Design the column of a robot's pedestal. It stands on a flat steel ring and carries a round steel plate of Ø570, whose underside is 737.5 mm above that ring. Inside, on a Ø480 circle, eight M20 floor anchors stand in pairs, 14° to either side of −6°, 84°, 174° and 264°, and must be tightened from outside. Curved hatches, 60° wide and 77 mm high, later cover these places, each held by two M5 screws 27° from its middle and 28 mm above the ring. The robot bends the column's foot with up to 15 kNm. Loops of cable hang inside. 150 a year are needed, for workshops with oil mist.

Bending from any direction and cables inside both suit a round tube. At 150 a year it is cheapest as 8 mm S235 sheet, laser-cut flat, rolled to Ø570 and closed with one seam weld, because no tooling is needed.

Four openings, 44° wide and 50 mm high, begin 12 mm above the foot. Each exposes both anchors of a pair with 8° to spare beyond their centres, and the 12 mm strip below keeps the foot weld unbroken. The openings take away almost half of the wall, so that is the weakest section: the full tube has a modulus of π × 281² × 8 = 1,985 cm³, the remaining 184° about 1,010 cm³, and 15 kNm gives 15 MPa there.

The hatch screws sit 5° outside the openings, in M5 threads cut through the wall. Eight millimetres is enough thread for them without nuts.

The part in FreeCAD (millimetres):

```python
"""Pedestal shell."""

import FreeCAD as App
import Part
from FreeCAD import Vector

PEDESTAL_H = 802


def spaced(count, first=0):
    return tuple(first + 360 * k / count for k in range(count))


PED_D = 570
PED_WALL = 8
PED_TURN = -6
PED_TOP_T = 24.5
RING_T = 40
HATCHES = spaced(4, PED_TURN)
HATCH_SCREW_ANGLE, HATCH_SCREW_UP = 27, 28
OPENING_SPAN, OPENING_UP, OPENING_H = 44, 12, 50
TO_X = App.Rotation(Vector(0, 1, 0), 90)


def spin(angle):
    return App.Placement(Vector(0, 0, 0), App.Rotation(Vector(0, 0, 1), angle))


def tapped(places, size, depth):
    """Threads at their major diameter."""
    tool = Part.makeCylinder(size / 2, depth + PED_WALL, Vector(0, 0, -depth))
    return [tool.transformed(place.toMatrix()) for place in places]


def sector(r, z0, z1, span, middle=0):
    wedge = Part.makeCylinder(r, z1 - z0, Vector(0, 0, z0), Vector(0, 0, 1), span)
    return wedge.transformed(spin(middle - span / 2).toMatrix())


SHELL_H = PEDESTAL_H - PED_TOP_T - RING_T


def hatch_screws(r, angles=HATCHES):
    return [spin(a + side * HATCH_SCREW_ANGLE) * App.Placement(Vector(r, 0, HATCH_SCREW_UP), TO_X)
            for a in angles for side in (-1, 1)]


part = Part.makeCylinder(PED_D / 2, SHELL_H).cut(Part.makeCylinder(PED_D / 2 - PED_WALL, SHELL_H))
part = part.cut([sector(PED_D, OPENING_UP, OPENING_UP + OPENING_H, OPENING_SPAN, a) for a in HATCHES])
part = part.cut(tapped(hatch_screws(PED_D / 2), 5, 2 * PED_WALL))

result = part.removeSplitter()
Part.show(result)
```
